The connector block of a stacked SFP cage holds ten contact wafers and guides two module cards; 300,000 a year. Datum: cage rear face (x), centreline (y), board top (z). The wafers enter from behind as a stack 8.0 mm wide, filling x 0.35 to 12 up to z 20.35, with stems 3.8 mm high about z 11.4 reaching x 23.4 and toes 1.6 mm high about z 2.0 reaching x 13.2. Each has two front pegs, 0.35 x 0.65 mm, at z 10.7 and 12.1, and a top latch at x 2.2. Cards 1.0 mm thick enter at z 6.7 and 16.1 through a face at x 24.85, 11.2 mm wide, between port faces at z 9.45 and 13.35 and no more than 5.4 mm beyond either. Contact beams, pitch 0.8 mm and 0.2 aside, lift to 1.3 mm from the card's middle. Cage walls, inner faces at y ±7.0, have notches at x 9.0 (-y) and 2.75 (+y), and each has two lances at x 4.5, with 4.05 mm between them about z 11.4: the upper is bent in beforehand, the lower once the block has come up from below. The cage's roof has its inner face at z 22.3. A strip spring sits each side, its seat at x 14.85. Range: -55 to 85 °C.

Thin walls between many small openings, and the temperature range, lead me to injection moulded PPS with 40% glass. A core from the rear forms the stepped wafer room, with half a degree of draft. The cavity forms the nose, and slides form the outside.

The nose reaches 4.95 mm beyond each port face at its root and tapers forward. Its slots are nominally 9.4 x 1.3 mm with chamfered mouths. Each beam gets a groove 0.4 mm wide whose floor is 1.5 mm from the slot's middle, so a lifted beam stays clear, and a funnel behind it guides the tip in. Small windows in the face take the wafers' pegs, and one across the roof takes their latches.

On each side, a lug with a crowned neck fits the wall's notch, and a rail gives the cage something to grip. The sides are sunk for the springs, each with a pocket for its key. Two 1.8 mm posts locate the block in the board.

CAD program (CadQuery, mm):

```python
"""Housing."""

from math import radians, tan
import cadquery as cq

LENGTH, WIDTH, HEIGHT = 63.25, 14.5, 22.55
T = 0.25
PLAY, FIT = 0.05, 0.1  # room on each side: where one piece gives way, and where neither can
PORT_W, PORT_H, PORT_DEPTH = 14.0, 8.95, 48.8  # SFP cage, INF-8074
FLOOR = 0.5  # floor of the lower port
MID = (FLOOR + HEIGHT - T) / 2  # the two ports mirror each other about this height
DECK = MID - FLOOR - PORT_H  # from there to either port
INSIDE = PORT_W / 2 - PLAY
REAR = T + PLAY
BACK, STOP_X, FACE_X = REAR + PLAY, LENGTH - PORT_DEPTH, LENGTH - 38.4
NOSE_W, NOSE_H, NOSE_CHAMFER = 11.2, 2 * (DECK + 4.9), 0.35  # SFP connector, 38.4 behind the mouth; it passes under the module's rear shoulder
SLOT_W, SLOT_H, SLOT_DEPTH, SLOT_Z, LEAD_IN = 9.4, 1.3, 6.0, DECK + 2.75, 0.3  # SFP card slot, for a card of 1.0
PITCH, WAYS, STAGGER = 0.8, 10, 0.2  # SFP pads: the two rows lie 0.4 apart
TOP, TOP_W, SHOULDER_Z = HEIGHT - T - PLAY, 8.0, 19.4
GROOVE_W, GROOVE_OUT = 0.4, 1.5  # a groove's width, and its floor from the middle of the slot
GROOVE_L, BEAM_ROOM, FUNNEL_L, FUNNEL_ANGLE = 2.2, 2.7, 0.5, 10
LUGS, LUG_W, LUG_H, LUG_Y, LUG_CHAMFER = {-1: 9.0, 1: 2.75}, 4.8, 4.2, 8.1, 0.9
NECK_W, NECK_CROWN, LUG_GAP = 2.3, 0.5, 0.75  # behind the lug's head
POSTS, POST_D, POST_L, POST_TIP = {-1: 9.6, 1: 2.05}, 1.8, 3.6, 0.45
DRAFT, WALL, FACE_WALL, GUIDE_RIBS, LATCH_WINDOW = 0.5, 1.0, 1.4, (1.5, MID), 2.2
RAIL_H, RIB_H, SEAT_X, SEAT_L, SEAT_H, POCKET = 3.8, 1.4, 14.85, 1.5, 2.6, 0.5
BAY_X, BAY_L, BAY_Y = 5.5, 12.0, 5.1  # each side is sunk for its kick-out spring
WAFER_X = 12.0
WAFER_TOP = 20.35
STEM_X = FACE_X - FACE_WALL - PLAY
STEM_H = 3.8
TOE_Z, TOE_L, TOE_H = 2.0, 1.2, 1.6
ARM_X = 2.2
PEG_W, PEG_H, PEG_Z = 0.35, 0.65, 0.7
ROWS = [(MID + port * SLOT_Z, side) for port in (-1, 1) for side in (-1, 1)]  # (height of the card, under or over it)
WAFER_YS = [(k - (WAYS - 1) / 2) * PITCH for k in range(WAYS)]
KICK_T = 0.35


def upright(y, z=0):
    """Sketch plane along the cage, as seen from the near side."""
    return cq.Workplane("XZ", origin=(0, y, z))


def wafer_room():
    """The housing's inside: drafted pockets for the stems, beams, toes and plates, ribs that guide the stack, and a funnel for each beam."""
    width, end = WAYS * PITCH + 2 * FIT, STEM_X + PLAY
    slope = tan(radians(DRAFT))
    steps = ((end, MID, STEM_H + 2 * FIT), *[(FACE_X - GROOVE_L, MID + z, BEAM_ROOM) for z in (-SLOT_Z, SLOT_Z)],
             (FACE_X - SLOT_DEPTH - WALL, MID, 2 * SLOT_Z), (WAFER_X + TOE_L + FIT, TOE_Z, TOE_H + 2 * PLAY), (WAFER_X + PLAY, 0, 2 * (WAFER_TOP + PLAY)))
    room = cq.Workplane("YZ")
    for x, z, height in steps:
        pocket = (
            cq.Workplane("YZ")
            .center(0, z)
            .rect(width + 2 * end * slope, height + 2 * x * slope)
            .extrude(x, taper=DRAFT)
        )
        room = room.union(pocket)
    ribs = (
        cq.Workplane("YZ")
        .pushPoints([(s * (width + WALL) / 2, z) for s in (-1, 1) for z in GUIDE_RIBS])
        .rect(WALL, WALL)
        .extrude(WAFER_X + PLAY)
    )
    funnels = (
        cq.Workplane("YZ", origin=(FACE_X - GROOVE_L, 0, 0))
        .pushPoints([(y - side * STAGGER, z + side * (BEAM_ROOM + SLOT_H) / 4) for z, side in ROWS for y in WAFER_YS])
        .rect(GROOVE_W + 2 * FUNNEL_L * tan(radians(FUNNEL_ANGLE)), (BEAM_ROOM - SLOT_H) / 2)
        .extrude(FUNNEL_L, taper=FUNNEL_ANGLE)
    )
    return room.cut(ribs).union(funnels)


def lug_block(side):
    return (
        upright(side * BAY_Y)
        .center(LUGS[side], LUG_H / 2)
        .rect(LUG_W, LUG_H)
        .extrude(-side * (LUG_Y - BAY_Y))
        .edges("|Y and >X and >Z")
        .chamfer(LUG_CHAMFER)
    )


def lug_grooves(side):
    """The grooves beside a lug's neck, which take the wall."""
    spread = 2 * LUG_H * tan(radians(DRAFT))
    y = side * (WIDTH / 2 + PLAY - LUG_GAP / 2)
    return (
        cq.Workplane("XY")
        .pushPoints([(LUGS[side] + s * (NECK_W + LUG_W) / 2, y) for s in (-1, 1)])
        .rect(LUG_W + spread, LUG_GAP + spread)
        .extrude(LUG_H, taper=DRAFT)
    )


# Body and nose
housing = (
    cq.Workplane("YZ", origin=(BACK, 0, 0))
    .polyline([(-NOSE_W / 2, 0), (NOSE_W / 2, 0), (NOSE_W / 2, SHOULDER_Z),
               (TOP_W / 2, TOP), (-TOP_W / 2, TOP), (-NOSE_W / 2, SHOULDER_Z)])
    .close()
    .extrude(STOP_X - BACK)
)
root = NOSE_H / 2 + PLAY
tip = root - (FACE_X - STOP_X) * tan(radians(DRAFT))
nose = (
    upright(0, MID)
    .polyline([(STOP_X, -root), (FACE_X, -tip), (FACE_X, tip), (STOP_X, root)])
    .close()
    .extrude(NOSE_W / 2, both=True)
    .edges("|Y and >X")
    .chamfer(NOSE_CHAMFER)
)
housing = (
    housing.union(nose)
    .edges("|Y")
    .edges(cq.selectors.BoxSelector((STOP_X - PLAY, -NOSE_W, WALL), (STOP_X + PLAY, NOSE_W, TOP - WALL)))
    .fillet(WALL / 2)
)

for side in (-1, 1):
    y, seat = side * BAY_Y, SEAT_X - SEAT_L
    bay = upright(y, MID).center(BAY_X + BAY_L / 2, 0).rect(BAY_L, 2 * MID).extrude(-side * WALL)
    housing = housing.cut(bay)

    # Rail for the lances; it runs on as a rib to the seat of the kick-out spring, whose barbed key is pressed into the pocket
    edge = [(SEAT_X, SEAT_H / 2), (seat, SEAT_H / 2), (seat - WALL, RIB_H / 2),
            (BAY_X + WALL, RIB_H / 2), (BAY_X, RAIL_H / 2), (BACK, RAIL_H / 2)]
    rail = (
        upright(y, MID)
        .polyline(edge + [(x, -z) for x, z in reversed(edge)])
        .close()
        .extrude(-side * (INSIDE - BAY_Y))
    )
    opening = (
        upright(y, MID)
        .center((BACK + BAY_X) / 2, 0)
        .rect(BAY_X - BACK - 2 * WALL, RAIL_H - 2 * WALL)
        .extrude(-side * (INSIDE - BAY_Y))
        .edges("|Y")
        .fillet(WALL / 2)
    )
    pocket = cq.Workplane("XY", origin=(SEAT_X + KICK_T / 2, y, MID)).box(KICK_T, 2 * POCKET, SEAT_H)
    housing = housing.union(rail.cut(opening)).cut(pocket)

    # Lug with its crowned neck, and the post under it
    neck = (
        upright(y)
        .center(LUGS[side], 0)
        .moveTo(-NECK_W / 2, LUG_H - PLAY)
        .lineTo(NECK_W / 2, LUG_H - PLAY)
        .lineTo(NECK_W / 2, LUG_H)
        .threePointArc((0, LUG_H + NECK_CROWN), (-NECK_W / 2, LUG_H))
        .close()
        .extrude(-side * (WIDTH / 2 + PLAY - BAY_Y))
    )
    post = cq.Solid.makeCone(
        POST_D / 2,
        POST_D / 2 - POST_L * tan(radians(DRAFT)),
        POST_L,
        cq.Vector(POSTS[side], side * NOSE_W / 2, 0),
        cq.Vector(0, 0, -1),
    )
    housing = (
        housing.union(lug_block(side).cut(lug_grooves(side)))
        .union(neck)
        .union(cq.Workplane(obj=post))
    )
housing = housing.faces("<Z").edges().chamfer(POST_TIP)

# Room for the wafers, and the window for their latches
housing = housing.cut(wafer_room())
window = (
    cq.Workplane("XY", origin=(ARM_X - FIT + LATCH_WINDOW / 2, 0, WAFER_TOP))
    .rect(LATCH_WINDOW, NOSE_W)
    .extrude(TOP - WAFER_TOP)
)
housing = housing.cut(window)

# Card slots with their lead-ins and room for a long module, windows for the wafers' pegs, and a groove for each beam
for grow, depth, taper in ((PLAY, SLOT_DEPTH + 2 * FIT, DRAFT), (2 * LEAD_IN, LEAD_IN, 45)):
    slots = (
        cq.Workplane("YZ", origin=(FACE_X, 0, 0))
        .pushPoints([(0, MID - SLOT_Z), (0, MID + SLOT_Z)])
        .rect(SLOT_W + grow, SLOT_H + grow)
        .extrude(-depth, taper=taper)
    )
    housing = housing.cut(slots)
pegs = (
    cq.Workplane("YZ", origin=(FACE_X, 0, MID))
    .rarray(PITCH, 2 * PEG_Z, WAYS, 2)
    .rect(PEG_W + 2 * PLAY, PEG_H + 2 * PLAY)
    .extrude(-FACE_WALL)
)
grooves = (
    cq.Workplane("YZ", origin=(FACE_X, 0, 0))
    .pushPoints([(y - side * STAGGER, z + side * (GROOVE_OUT + PLAY) / 2) for z, side in ROWS for y in WAFER_YS])
    .rect(GROOVE_W, GROOVE_OUT - PLAY)
    .extrude(-GROOVE_L)
)
housing = housing.cut(pegs).cut(grooves)

result = housing
```
